- Sets the distance between a magnetic encoder's read head and its ring.
- The read head is a small board, 11.5 x 16 mm and 1 mm thick, with 2 mm corners, held flat on an aluminium plate by two M2 x 5 screws 10.4 mm apart, 7.95 mm from one long edge. The shim lies between board and plate.
- Required gap from head to ring: 0.3 mm, plus or minus 0.15. The parts alone scatter by plus or minus 0.22. The nominal stack leaves 0.3 mm for the shim.
- The fitter can measure each module with a depth gauge.
- Clean, dry space in a robot joint; no load but the screws.
- Two in each module, 3,000 a year.

The scatter is wider than the tolerance, so one fixed thickness can't serve. I make a set from 0.1 to 0.6 mm in steps of 0.1, and with no shim at all as the lowest choice. That covers 0.3 either way, more than the 0.22 needed, and picking the nearest step leaves an error of at most 0.05 from the shim. The nominal one is 0.3.

Polyester film is sold in such thicknesses, is flat, and doesn't conduct under a circuit board. A laser cuts every thickness from the same outline without a tool.

The outline follows the board's, so that the board is backed all over and doesn't bend when screwed down. The two holes are 2.4, clear of the M2 screws. With the thickest shim and a 1 mm board, a 5 mm screw still has 3.4 mm in the plate.

The part in CadQuery (millimetres):

```python
"""Head shim."""

import math
import cadquery as cq

CLEARANCE = {2: 2.4, 2.5: 2.9, 3: 3.4}
HEAD_SCREW_R = 25
HEAD_SCREW_SPREAD = 12
HEAD_R = (16.5, 28)
HEAD_W = 16
HEAD_CORNER = 2
SHIM_T = 0.3


def polar(r, angle):
    return (r * math.cos(math.radians(angle)), r * math.sin(math.radians(angle)))


HEAD_HOLES = [polar(HEAD_SCREW_R, side * HEAD_SCREW_SPREAD) for side in (-1, 1)]


def head_outline():
    """A read head's board with its two screw holes.

    The origin is on the joint's axis. The board lies along +x from there: its inner long edge is at x = 16.5,
    and the holes are 7.95 further out.
    """
    return (
        cq.Sketch()
        .push([((HEAD_R[0] + HEAD_R[1]) / 2, 0)])
        .rect(HEAD_R[1] - HEAD_R[0], HEAD_W)
        .reset()
        .vertices()
        .fillet(HEAD_CORNER)
        .reset()
        .push(HEAD_HOLES)
        .circle(CLEARANCE[2] / 2, mode="s")
        .reset()
    )


shim = cq.Workplane("XY").placeSketch(head_outline()).extrude(SHIM_T)

result = shim
```
